We need one driven axle for a 1.1 kg model car. Measure along it from the car's centre plane, left positive.

It turns in two 608 bearings (8 bore, 7 wide) with outer faces at -39 and +49 mm. Four pieces with 8.1 mm bores ride on it and must turn with it. Each has a radial M3 screw, all pointing the same way: wheels at -86.5 and +86.5, a pinion at -49, a spacer at +72. The wheels' outer faces are at ±100, and nothing may stand out beyond them. The wheels' mid-planes are at ±95.5.

Worst loads: the whole 11 N on one wheel, and 0.4 N m when the treads slip. The left wheel is taken off often and must slide off freely, even after its screw has marked the axle. Indoor use.

The bearings fix the diameter at 8 mm. With 11 N on the right wheel, 60 mm outside its bearing, bending is 11 x 60 / 50 = 13 MPa, so strength is no issue. I choose stainless 303 because it turns and taps easily and needs no coating. The rod is ground to size so that bearings and wheels slide on.

Four flats, each 8 mm long and 3.5 mm from the axis, take the screw points. They stop the pieces from turning under 0.4 N m. They also keep the screw marks 0.5 mm below the round surface, so the wheel still comes off. The flats all face one way and can be milled in one clamping.

The length is 199 mm, which leaves each end 0.5 mm inside the wheel's face. Both ends have a 0.5 mm chamfer and an M4 thread.

The part in build123d (millimetres):

```python
"""Rear axle."""

from math import radians, tan
from build123d import *

REAR_OUT = 100
REAR_HUB = 18
REAR_SCREW_AT = 13.5
AXLE_D = 8
AXLE_CHAMFER = 0.5
REAR_AXLE_L = 199
FLAT_R, FLAT_L = 3.5, 8  # flats for the hub screws
END_THREAD = 4
END_TAP_DRILL = 3.3
END_SINK = 4.4
END_THREAD_L = 11
END_DRILL_L = 14
SPACER_SCREW_AT = 10  # a set screw makes the long spacer a collar, which keeps the axle in while the left wheel is off
PINION_Y = -70
PINION_SCREW_AT = 21


def lathe_section(*points):
    """A half section of (radius, z) corners, ready to revolve about Z."""
    with BuildSketch(Plane.XZ) as section:
        with BuildLine():
            Polyline(*points, close=True)
        make_face()
    return section.sketch


REAR_FLATS = (REAR_SCREW_AT - REAR_OUT, PINION_Y + PINION_SCREW_AT, REAR_OUT - REAR_HUB - SPACER_SCREW_AT, REAR_OUT - REAR_SCREW_AT)
length = REAR_AXLE_L
flats = REAR_FLATS

point = END_TAP_DRILL / 2 / tan(radians(59))
with BuildPart() as rod:
    Cylinder(AXLE_D / 2, length)
    chamfer(rod.edges().filter_by(GeomType.CIRCLE), AXLE_CHAMFER)
    with Locations(*[(FLAT_R + AXLE_D / 2, 0, z) for z in flats]):
        Box(AXLE_D, AXLE_D, FLAT_L, mode=Mode.SUBTRACT)
    hole = ((0, 0), (END_SINK / 2, 0), (END_THREAD / 2, (END_SINK - END_THREAD) / 2), (END_THREAD / 2, END_THREAD_L), (END_TAP_DRILL / 2, END_THREAD_L), (END_TAP_DRILL / 2, END_DRILL_L), (0, END_DRILL_L + point))
    for way in (-1, 1):
        revolve(lathe_section(*[(r, way * (length / 2 - z)) for r, z in hole]), Axis.Z, mode=Mode.SUBTRACT)

result = rod.part
```
